In a chiller's liquid refrigerant circuit, the sight glass and the filter drier lie side by side with their open ends facing the same way, and a pipe has to lead the flow out of one and back into the other. Both sockets are 8 mm in bore and 8 mm deep and lie at one height; taking the mouth of the sight glass as the origin, the drier's mouth is 62 mm nearer the cabinet's front and 16 mm further out toward the side cover, whose louvres end 81.8 mm out from the origin. The pipe carries up to 38 bar at roughly 48 °C, and 1,500 are needed a year.

The flow has to turn round, so the pipe is a flat U. I bend it from one copper tube of 7.94, which fits both sockets and is brazed into them.

Two square bends of 16 radius, with 30 of straight tube between them, bridge the 62 from axis to axis. Both bends lie in one plane, so the tube needn't be turned in the bender.

The legs differ because the two mouths do: 64 from the sight glass to the corner, and 48 from the drier. Past its socket, the shorter leg still has 24 of straight tube before the bend. This keeps the bend's slightly oval section out of the joint. The U's outer side ends 60 out from the sight glass, which leaves almost 22 to the louvres.

The wall of 0.8 gives a hoop stress of 3.8 × 6.34 / (2 × 0.8) = 15 MPa at 38 bar, modest for annealed copper.

CAD program (OpenSCAD, mm):

```openscad
// Receiver line, drawn in the cabinet's coordinates: the mouth of the sight glass is at (674, 154, 272),
// x runs toward the cabinet's rear, y out toward the side cover and z up.

$fn = 96;
eps = 0.01;

BEND_D = 7.94;
TUBE_LAP = 8;
EVAP_Y = -159;
PORT_U = 36;
GAS_Y = EVAP_Y + PORT_U;
VALVE_X = 612;
LIQUID_Z = 272;
DRIER_Y = 95;
SOLENOID_Y = -35;
RECEIVER_X = 674;
RECEIVER_Y = 5;
RECEIVER_STUB = 56;

VALVE_IN = 33;
GLASS_HALF = 35;
DRIER_HALF = 75;
SOLENOID_HALF = 32;

NIPPLE_GAP = SOLENOID_Y - SOLENOID_HALF - GAS_Y - VALVE_IN;  // between two fittings of the liquid line
GLASS_Y = RECEIVER_Y + RECEIVER_STUB + NIPPLE_GAP + GLASS_HALF;

WALL = 0.8;
BEND_R = 16;
CROSS_Y = 210;  // the run across, from the sight glass's side to the drier's
GLASS_END = GLASS_Y + GLASS_HALF - TUBE_LAP;
DRIER_END = DRIER_Y + DRIER_HALF - TUBE_LAP;

// A straight leg along y, from its open end to just inside the bend.
module leg(x, y, d, over) {
    translate([x, y - over, LIQUID_Z])
        rotate([-90, 0, 0])
            cylinder(d = d, h = CROSS_Y - BEND_R - y + over + eps);
}

// A quarter bend about a centre at x, starting at angle a.
module bend(x, a, d) {
    translate([x, CROSS_Y - BEND_R, LIQUID_Z])
        rotate([0, 0, a])
            rotate_extrude(angle = 90)
                translate([BEND_R, 0])
                    circle(d = d);
}

// A solid rod along the whole line, longer by over at both ends.
module rod(d, over = 0) {
    leg(RECEIVER_X, GLASS_END, d, over);
    bend(RECEIVER_X - BEND_R, 0, d);
    translate([VALVE_X + BEND_R - eps, CROSS_Y, LIQUID_Z])
        rotate([0, 90, 0])
            cylinder(d = d, h = RECEIVER_X - VALVE_X - 2 * BEND_R + 2 * eps);
    bend(VALVE_X + BEND_R, 90, d);
    leg(VALVE_X, DRIER_END, d, over);
}

difference() {
    rod(BEND_D);
    rod(BEND_D - 2 * WALL, over = 1);
}
```
